- Job: carries the starboard pumps, thrusters, buoyancy and guard of a small underwater vehicle.
- Datum: vehicle's centre; x aft, h up, mm.
- Frame: M4 threads at x −48/86, h −36/−54; seats 129 outboard.
- Pumps at x ±137, h ±57: 33 can. Upper ones: 2.2 screws on radius 20.6 at 15°, 135°, 255°; 3.8 locating heads on radius 19.5 at 80°, 210°, 340° (from aft, upward). Lower ones: turned 180°.
- Surge thruster, axis h 0, 125 outboard: 62 across, x 35–78; 30 across to x 112; M3 at x 59/73, h −39; thrust 12 N.
- Sway thruster: M3 at x ±9, h −52; its water and lead pass at the centre.
- Guard: M3 at x −46, h ±13 and x 46, h −39/−51.
- Buoyancy: M4 at x −49/50, h 42.
- Pool water. Two a year; too long for the edge tumbler.

Many holes in one plane and only two pieces a year point to laser-cut sheet. 5052 folds without cracking and stands pool water; it is 2 mm thick and anodised.

A flat sheet 322 mm long would be limp, so both long edges are folded inward into rails 12 mm deep and 208 mm long. The rails stop short of the pumps, where rounded lobes reach h ±81.

The surge thruster lies through the plate. Its opening is 66 mm high round the duct, 2 mm clear above and below, then 36 mm high round the motor's tail, 3 mm clear. Each pump hole is 33.4 mm, with three 4.2 mm notches that catch the screw heads and fix which way the pump faces. A 44 mm hole in the middle serves the sway thruster's water and lead.

Two forward windows take out about 28 g. Since the plate can't be tumbled, its cut edges get a 0.3 mm break by brushing. The program draws it on all but the round holes; brush these too, since the sway thruster's lead passes through the 44 mm one.

The part in CadQuery (millimetres):

```python
"""Starboard plate. The origin is on its outer face, 131 mm outboard of the vehicle's centre; x runs aft, y up and z inboard."""

from math import cos, radians, sin
import cadquery as cq

SIDES = (-1, 1)
CLEAR = {2: 2.4, 2.2: 2.5, 2.5: 2.9, 2.9: 3.2, 3: 3.4, 4: 4.5, 5: 5.5}
EDGE_BREAK = 0.3  # brushed on both sides of the plate's cut edges
SHEET, BEND_R = 2, 2
SIDE_END = 161
SIDE_H = 81
SIDE_WAIST = 62
SIDE_CORNER = 22
SIDE_LOBE_X, RAIL_X, RAIL_H, RAIL_W = 113, 104, 68, 12  # folded rails along the top and bottom
SWAY_HOLE, SIDE_WINDOW_R = 44, 8
SIDE_WINDOWS = [(-84, 0, 40, 96), (-132, 0, 36, 44), (58, 0, 52, 66), (92, 0, 50, 36)]  # x, height, length, width; the surge thruster lies in the last two
CRADLE_X = (-48, 86)
ARM_SCREWS = (-36, -54)
BRACKET_SCREW = (9, -52)
FLOAT_POINTS = [(-49, 42), (50, 42)]
POST_AT = (46, 13)
YOKE_SCREWS = (-39, -51)
PUMP_X = 137
PUMP_H = 57
CAN_D = 33
PUMP_SCREW_R, PUMP_SCREW_ANGLES = 20.6, (105, 225, 345)
CAN_SCREW_R = 19.5
CAN_SCREW_ANGLES = (20, 150, 280)
SURGE_X = 38
SURGE_SCREW_R = 39
SURGE_SCREWS = (21, 35)


def polar(r, angle):
    return r * cos(radians(angle)), r * sin(radians(angle))


def rounded_plate(x, h, length, width, r):
    """A piece of sheet with rounded corners, centred on (x, h)."""
    return (
        cq.Workplane("XY")
        .box(length, width, SHEET, centered=(True, True, False))
        .edges("|Z")
        .fillet(r)
        .translate((x, h, 0))
    )


def is_arris(edge):
    """True for the arrises of the cuts, but not for edges across the sheet or along the bends."""
    if edge.geomType() != "LINE":
        return True
    across = abs(edge.Length() - SHEET) < 1e-6
    bend = abs(edge.Length() - 2 * RAIL_X) < 1e-6 and edge.Center().z < RAIL_W - 1e-3
    return not across and not bend


PUMPS = [(x, up) for x in (PUMP_X, -PUMP_X) for up in (1, -1)]
PUMP_SCREW_POINTS = [polar(PUMP_SCREW_R, angle) for angle in PUMP_SCREW_ANGLES]
POST_POINTS = [(-POST_AT[0], j * POST_AT[1]) for j in SIDES]
YOKE_POINTS = [(POST_AT[0], h) for h in YOKE_SCREWS]
ARM_POINTS = [(x, h) for x in CRADLE_X for h in ARM_SCREWS]
RAIL_BEND = RAIL_H - SHEET - BEND_R

# The flat of the plate between its rails
plate = (
    cq.Workplane("XY")
    .box(2 * PUMP_X, 2 * SIDE_WAIST, SHEET, centered=(True, True, False))
    .union(cq.Workplane("XY").box(2 * RAIL_X, 2 * RAIL_BEND, SHEET, centered=(True, True, False)))
)
for x in (PUMP_X, -PUMP_X):
    plate = plate.union(rounded_plate(x, 0, SIDE_END - SIDE_LOBE_X, 2 * SIDE_H, SIDE_CORNER))

for x, h, length, width in SIDE_WINDOWS:
    plate = plate.cut(rounded_plate(x, h, length, width, SIDE_WINDOW_R))

# Pump cans, with slots for the heads of their screws
cans = (
    cq.Workplane("XY")
    .pushPoints([(x, up * PUMP_H) for x, up in PUMPS])
    .circle((CAN_D + 0.4) / 2)
    .extrude(SHEET)
)
for angle in CAN_SCREW_ANGLES:
    u, v = polar(CAN_SCREW_R / 2, angle)
    cans = cans.union(
        cq.Workplane("XY")
        .pushPoints([(x + up * u, up * (PUMP_H - v)) for x, up in PUMPS])
        .slot2D(CAN_SCREW_R + 4.2, 4.2, -angle)
        .extrude(SHEET)
    )
plate = plate.cut(cans)

# Rails: a bend and its leg, folded up from the top and bottom edges
bend_z = SHEET + BEND_R
outer_u, outer_v = polar(SHEET + BEND_R, -45)
inner_u, inner_v = polar(BEND_R, -45)
rail = (
    cq.Workplane("YZ", origin=(-RAIL_X, 0, 0))
    .moveTo(RAIL_BEND, 0)
    .threePointArc((RAIL_BEND + outer_u, bend_z + outer_v), (RAIL_H, bend_z))
    .lineTo(RAIL_H, RAIL_W)
    .lineTo(RAIL_H - SHEET, RAIL_W)
    .lineTo(RAIL_H - SHEET, bend_z)
    .threePointArc((RAIL_BEND + inner_u, bend_z + inner_v), (RAIL_BEND, SHEET))
    .close()
    .extrude(2 * RAIL_X)
)
plate = plate.union(rail).union(rail.mirror("XZ"))

plate = plate.edges().filter(is_arris).chamfer(EDGE_BREAK)

# Round holes, whose edges stay sharp
small = (
    POST_POINTS
    + YOKE_POINTS
    + [(SURGE_X + z, -SURGE_SCREW_R) for z in SURGE_SCREWS]
    + [(i * BRACKET_SCREW[0], BRACKET_SCREW[1]) for i in SIDES]
)
pump_screws = [(x + up * u, up * (PUMP_H - v)) for x, up in PUMPS for u, v in PUMP_SCREW_POINTS]
for points, d in (
    (small, CLEAR[3]),
    (ARM_POINTS + FLOAT_POINTS, CLEAR[4]),
    ([(0, 0)], SWAY_HOLE),
    (pump_screws, CLEAR[2.2]),
):
    plate = plate.cut(cq.Workplane("XY").pushPoints(points).circle(d / 2).extrude(SHEET))

result = plate
```
